Close the gear room of the forearm's roll drive, and hold both shafts true. Datum: the roll axis, y sideways, z up, depth from the housing's face. Here sit the shaft's rear bearing, 65 × 85 × 10, and behind it a 65 × 78 × 6 lip seal. At y −90 a reducer mounts on the front with eight M4, 35.5 mm from its axis, ±15° from y and z, and its motor behind with four M5 on a 70 mm circle at 45°, its face at depth 14. An eccentric 56 mm bush, its seat centred 0.15 mm higher, locates both and is turned to set the mesh. Housing threads, M4: (−128, ±42), (−62, −56), (−62, 52), and at radius 66.5 at ±30° and ±90°. Dowels of 5 mm: (−82, −52), (33.3, 57.6). Stay within y −140 to 75 and z ±75. The gears' teeth press with 1.04 kN at peak. The room is greased through the cover. 2,000 a year.

Turning the bush sets how far apart the gears run, but can't bring their shafts parallel. That rests on bearing seat and bush seat, so everything follows from cutting the two together. I mill the cover from 6061-T6 plate, and bore both seats and the dowel holes in one set-up. A casting would save metal but still need all this machining.

Bearing and seal sit one behind the other in 17 mm, and a lip behind them brings the plate to 20 mm. The bearing's seat is 10.4 mm deep for a 10 mm ring, so the ring floats and warming can't load it endwise.

On the motor's side an 84 mm recess, 6 mm deep, brings the motor's face to depth 14. The reducer's screw heads are sunk below that face, beside the motor. Their 4.5 mm holes let the reducer shift while the mesh is set. The M5 threads use the full 14 mm. Two M8 × 1 ports serve for filling and venting grease.

The part in CadQuery (millimetres):

```python
"""Gear cover. The roll axis runs along x at y 0, z 200; depth counts toward +x from the housing's face at x -118."""

import math
import cadquery as cq


def polar(radius, degrees, at=(0, 0)):
    return at[0] + radius * math.cos(math.radians(degrees)), at[1] + radius * math.sin(math.radians(degrees))


def ring(circle, count, start=0, at=(0, 0)):
    return [polar(circle / 2, start + 360 * k / count, at) for k in range(count)]


ELBOW_RISE = 200
LEAD_IN = 0.5
SLIP = 0.02
M4_CLEARANCE, M4_COUNTERBORE = 4.5, 8
GEAR_FACE = -118
SIDE_FACE = -140
J4_OFFSET = -90
ROLL_AXIS, PINION_AXIS = (0, ELBOW_RISE), (J4_OFFSET, ELBOW_RISE)
REAR_BEARING = (65, 85, 10)
REAR_SEAL = (65, 78, 6)
PIN = 5
GEAR_COVER_THICK, J4_MOTOR_FACE = 20, -104
GEAR_COVER = [(SIDE_FACE + 0.1, 140, 4), (-30, 127, 60), (73, 127, 72), (73, 273, 72), (-22, 273, 60), (-42, 260, 12), (SIDE_FACE + 0.1, 260, 14)]
GEAR_COVER_BOLTS = [(-128, 158), (-128, 242), (-62, 144), (-62, 252), *[polar(66.5, a, ROLL_AXIS) for a in (-90, -30, 30, 90)]]
GEAR_DOWELS = [(-82, 148), polar(66.5, 60, ROLL_AXIS)]
J4_PORTS = [polar(53, angle, ROLL_AXIS) for angle in (108, -60)]
J4_BUSH, J4_THROW = 56, 0.15  # the eccentric bush moves reducer and motor in their screw holes, to set the mesh
J4_REDUCER_BOLTS = [polar(35.5, a + b, PINION_AXIS) for a in (0, 90, 180, 270) for b in (-15, 15)]
J4_MOTOR_BOLTS = ring(70, 4, 45, PINION_AXIS)


def seat(at, steps, fits):
    """A stepped bore from the housing's face: (diameter, depth) for each step. Those in fits are H7, with a lead-in."""
    profile, top = [(0, 0)], 0
    for diameter, depth in steps:
        if diameter in fits:
            profile += [(top, diameter / 2 + LEAD_IN), (top + LEAD_IN, diameter / 2)]
        else:
            profile.append((top, diameter / 2))
        profile.append((depth, diameter / 2))
        top = depth
    profile.append((top, 0))
    return cq.Workplane("XY", origin=(GEAR_FACE, *at)).polyline(profile).close().revolve(360, (0, 0, 0), (1, 0, 0))


rear = cq.Workplane("YZ", origin=(GEAR_FACE, 0, 0))
front = cq.Workplane("YZ", origin=(GEAR_FACE + GEAR_COVER_THICK, 0, 0))
motor_face = cq.Workplane("YZ", origin=(J4_MOTOR_FACE, 0, 0))

# plate with rounded corners
cover = rear.polyline([(y, z) for y, z, _ in GEAR_COVER]).close().extrude(GEAR_COVER_THICK)
for y, z, radius in GEAR_COVER:
    corner = cq.selectors.NearestToPointSelector((GEAR_FACE + GEAR_COVER_THICK / 2, y, z))
    cover = cover.edges("|X").edges(corner).fillet(radius)

# rear bearing and seal; the outer ring floats
cover = cover.cut(seat(ROLL_AXIS, [(REAR_BEARING[1], 10.4), (REAR_SEAL[1], 17), (68, 21)], (REAR_BEARING[1], REAR_SEAL[1])))

# reducer bush and motor
cover = cover.cut(seat((J4_OFFSET, ELBOW_RISE + J4_THROW), [(J4_BUSH, 15)], (J4_BUSH,)))
cover = cover.copyWorkplane(front).pushPoints([PINION_AXIS]).circle(84 / 2).cutBlind(-6)

# dowels
for at in GEAR_DOWELS:
    cover = cover.cut(seat(at, [(PIN + SLIP, 8.2), (4.8, 9.2)], (PIN + SLIP,)))

# grease ports, tapped M8 x 1 for a DIN 906 taper plug
cover = cover.copyWorkplane(front).pushPoints(J4_PORTS).cboreHole(7, 8, 11)

# screws
cover = cover.copyWorkplane(front).pushPoints(GEAR_COVER_BOLTS).cboreHole(M4_CLEARANCE, M4_COUNTERBORE, 12)
cover = cover.copyWorkplane(motor_face).pushPoints(J4_REDUCER_BOLTS).cboreHole(M4_CLEARANCE, M4_COUNTERBORE, 5)
cover = cover.copyWorkplane(motor_face).pushPoints(J4_MOTOR_BOLTS).hole(5)

result = cover
```
